In a toy's gearbox this compound gear turns at 1,000 rpm on a fixed 2 mm steel shaft and links two acetal gears of module 0.5. With x measured along the shaft from the toy's middle, it is driven 3:1 by a 10-tooth pinion at x = -2.6 to -0.55, 10.1 mm away, and drives a 36-tooth wheel at 3.6:1, 11.6 mm away; that wheel is 2.4 mm wide, sits at x = 0.6 to 3.0, and shifts 0.7 mm toward -x whenever a clutch slips. The case offers a boss at x = 3.6 and a wall at x = -8.2 to bear on, the teeth toward the clutch carry up to 2.4 N, and 100,000 gears are needed a year, greased once.

The two ratios give 30 teeth on the driven side and 10 on the driving side. Moulded together in PA6, they need no joint, and nylon against acetal on both sides wears and sounds better than acetal on itself.

The large gear is 1.6 mm wide and ends at x = -0.7. That leaves 0.6 mm to the clutch wheel even when it has shifted fully. The small one runs on to x = 3.5, so the wheel stays in mesh over its whole travel.

A hub 4.8 mm across reaches back to x = -8.05. Together with the small gear's end face it gives 0.25 mm of end play between boss and wall, and a long bearing that keeps the thin gear from wobbling. The bore is 2.15 mm. In the end face a pocket 0.5 mm deep takes the moulding gate, beyond the mesh and below the surface that rubs on the boss.

The model, in CadQuery:

```python
"""Second gear. It is drawn along z, which is x along the shaft; z = 0 is the toy's middle."""

import math
import cadquery as cq

RIB = 1.3
CORE_DRAFT = 0.7  # degrees, on the hub; the bore is straight
RUN = 0.15
MODULE, BACKLASH = 0.5, 0.06
PINION_TEETH = 10
SECOND_TEETH = 30
SHAFT_D = 2
CASE_X = 9.5
CLUTCH_FACE = 3


def tan(degrees):
    return math.tan(math.radians(degrees))


def polar(r, degrees):
    return r * math.cos(math.radians(degrees)), r * math.sin(math.radians(degrees))


def teeth(count, z0, z1):
    """An involute spur gear of 20 degrees pressure angle, with a tooth on +x."""
    pitch = MODULE * count / 2
    base, tip, root = pitch * math.cos(math.radians(20)), pitch + MODULE, pitch - 1.25 * MODULE
    middle_r = (base + tip) / 2

    def involute(r):
        a = math.acos(min(base / r, 1))
        return math.degrees(math.tan(a) - a)

    def half(r):
        return 90 / count - math.degrees(BACKLASH / 4 / pitch) + involute(pitch) - involute(r)

    profile = cq.Workplane("XY", origin=(0, 0, z0)).moveTo(*polar(root, -half(root)))
    for k in range(count):
        middle, following = 360 * k / count, 360 * (k + 1) / count
        profile = (
            profile.lineTo(*polar(base, middle - half(base)))
            .threePointArc(polar(middle_r, middle - half(middle_r)), polar(tip, middle - half(tip)))
            .lineTo(*polar(tip, middle + half(tip)))
            .threePointArc(polar(middle_r, middle + half(middle_r)), polar(base, middle + half(base)))
            .lineTo(*polar(root, middle + half(root)))
        )
        if k < count - 1:
            profile = profile.lineTo(*polar(root, following - half(root)))
    return profile.close().extrude(z1 - z0)


def hub(d, z0, z1):
    length = abs(z1 - z0)
    cone = cq.Solid.makeCone(
        d / 2,
        d / 2 - length * tan(CORE_DRAFT),
        length,
        cq.Vector(0, 0, z0),
        cq.Vector(0, 0, math.copysign(1, z1 - z0)),
    )
    return cq.Workplane(obj=cone)


FIRST_MESH = (-2.3, -0.7)
HUB_END = CASE_X - RIB - 0.15
THRUST_X = CLUTCH_FACE + 0.5

# sinks the gate below the thrust face, beyond the mesh
gate_top = THRUST_X + 1
gate_half = 0.7 + (gate_top - CLUTCH_FACE) * tan(5)
gate = (
    cq.Workplane("YZ")
    .polyline([(-0.7, CLUTCH_FACE), (0.7, CLUTCH_FACE), (gate_half, gate_top), (-gate_half, gate_top)])
    .close()
    .extrude(4)
)

gear = (
    teeth(SECOND_TEETH, *FIRST_MESH)
    .union(teeth(PINION_TEETH, FIRST_MESH[1], THRUST_X))
    .union(hub(4.8, FIRST_MESH[0], -HUB_END))
    .cut(gate)
    .faces("<Z")
    .workplane(origin=(0, 0, 0))
    .hole(SHAFT_D + RUN)
)

result = gear
```
